Sides and floor of a petrol tank for a mower that works on steep banks. Other sheets close its top, front and back. Heights are measured down from the underside of the top.

- Front and back sheets stand 115 mm apart. Top and front are one bent sheet with a 2 mm inside radius.
- The filler limits the petrol to 12.5 mm below the top.
- At least 7 litres up to that level.
- The outlet is in the middle of the front, 207.5 mm down. Its strainer, 8 mm thick, reaches to the middle of the tank.
- With the machine leaning 30 degrees any way, no more than a tenth may stay undrawn.
- Room: 420 mm wide, 250 mm down. A generator moves up and down below.
- It must stay petrol-tight while an engine shakes the machine, and be weldable to mild steel brackets.
- 300 a year.

At 300 a year a moulded tank would have to carry its tool, and brackets couldn't be welded to it. I fold sides and floor from one strip of 1.5 mm S235, 115 mm wide. That leaves no seam in the floor, only the edges where the other sheets are welded on.

The section is 380 mm wide at the top. From 126.5 mm down, the floor falls from both sides to a flat sump 60 mm wide at 218.5 mm. It drops 92 mm in 160 mm, which is 30 degrees: on a 30 degree bank the lower side lies level instead of trapping a wedge of petrol. The strainer lies in the sump, just above its floor.

Up to the fill limit the inside measures about 62,600 mm² x 115 mm = 7.2 litres.

The upper front corners are rounded to 2 mm, so that they sit in the bend of the top sheet and the weld has no gap to fill. The tank is leak-tested after welding.

The part in CadQuery (millimetres):

```python
"""Tank body. z runs up from the ground, and the underside of the top lies at z = 603.5; y runs to the rear."""

from math import atan2, tan
import cadquery as cq

SHEET = 2
BOX_TOP = 605
TANK_HALF = 190
TANK_FRONT = 290
TANK_REAR = 408
TANK_TOP = BOX_TOP
TANK_T = 1.5
TANK_KNEE, TANK_LOW, SUMP_HALF = 477, 385, 30  # the floor falls to a sump: on 30 degrees, any way, the tap draws all but a tenth


def tank_section(inset, top):
    """The corners (x, z) of the tank's sides and floor, set in from the outside by inset."""
    slope = atan2(TANK_KNEE - TANK_LOW, TANK_HALF - SUMP_HALF)
    steep = atan2(TANK_HALF - SUMP_HALF, TANK_KNEE - TANK_LOW)
    half = [
        (TANK_HALF - inset, top),
        (TANK_HALF - inset, TANK_KNEE + inset * tan(steep / 2)),
        (SUMP_HALF - inset * tan(slope / 2), TANK_LOW + inset),
    ]
    return half + [(-x, z) for x, z in half[::-1]]


def trough(inset, r):
    """The solid within the tank's section, its bends rounded to r."""
    return (
        cq.Workplane("XZ", origin=(0, TANK_REAR - TANK_T, 0))
        .polyline(tank_section(inset, TANK_TOP - TANK_T))
        .close()
        .extrude(TANK_REAR - TANK_FRONT - 2 * TANK_T)
        .edges("|Y and (not >Z)")
        .fillet(r)
    )


body = trough(0, SHEET + TANK_T).cut(trough(TANK_T, SHEET))
body = body.edges("|X and >Z and <Y").fillet(SHEET)

result = body
```
